The blower of a cleanroom air shower fills a flat air space behind a screwed side cover. This stiffener keeps the cover from bulging.

- The cover is 1.2 mm steel sheet, 930 x 1320 mm, over an opening 870 wide and 1260 high.
- Four stiffeners lie level across its inner face, 258 mm apart, each in line with a screw at either end. Those two screws are 900 mm apart.
- Air pressure on the cover: up to 750 Pa.
- Bow at mid-span: 1 mm at most.
- With the cover, it must enter through the 870 mm opening. It may stand up to 100 mm into the air space.
- It stands in moving, unfiltered air, so it may have no closed pocket that a coating can't reach.
- Yearly need: 960, from a shop that has no press tools.

A hat section would be the usual stiffener, but welded to a sheet it encloses a pocket that powder can't reach. I chose an open Z, folded from 1.2 mm DC01, spot welded to the cover and coated with it.

The Z is 30 high. Its foot is 18 wide, which leaves about 15 flat for the spot welds, and its free lip reaches 15 beyond the web.

Each rib carries a strip 258 high: 750 Pa x 0.258 m = 194 N/m. Over 0.9 m between screws that gives 194 x 0.9² / 8 = 19.6 N m. The rib alone has a section modulus of about 660 mm³, so it sees some 30 MPa. With a second moment of about 10,200 mm⁴ it bows 0.8 mm, inside the limit, and the cover sheet helps.

The length is 850, so each end clears the edge of the opening by 10 when the cover goes on.

The part in OpenSCAD (millimetres):

```openscad
// Side rib. Z stiffener, open to the powder on both sides, since it stands in the air stream

$fn = 96;

SKIN = 1.2;
ZED_H = 30;
ZED_FOOT = 18;
ZED_LIP = 15;
SIDE_RIB_L = 850;

length = SIDE_RIB_L;
top = ZED_H - SKIN;

// Inside radii of one gauge
inner = SKIN;
outer = inner + SKIN;

// Points of a quarter turn about centre, between two angles
function arc(centre, radius, from, to) =
    let (steps = $fn / 4)
    [for (k = [0 : steps])
        let (a = from + (to - from) * k / steps)
        centre + radius * [cos(a), sin(a)]];

// Section of folded sheet: foot to the left, web upright, lip to the right
module zed() {
    foot_bend = [-outer, outer];
    lip_bend = [inner, top - inner];
    polygon(concat(
        [[-ZED_FOOT, 0]],
        arc(foot_bend, outer, -90, 0),
        arc(lip_bend, inner, 180, 90),
        [[ZED_LIP, top], [ZED_LIP, ZED_H]],
        arc(lip_bend, outer, 90, 180),
        arc(foot_bend, inner, 0, -90),
        [[-ZED_FOOT, SKIN]]
    ));
}

rotate([90, 0, 90])
    linear_extrude(height = length, center = true)
        zed();
```
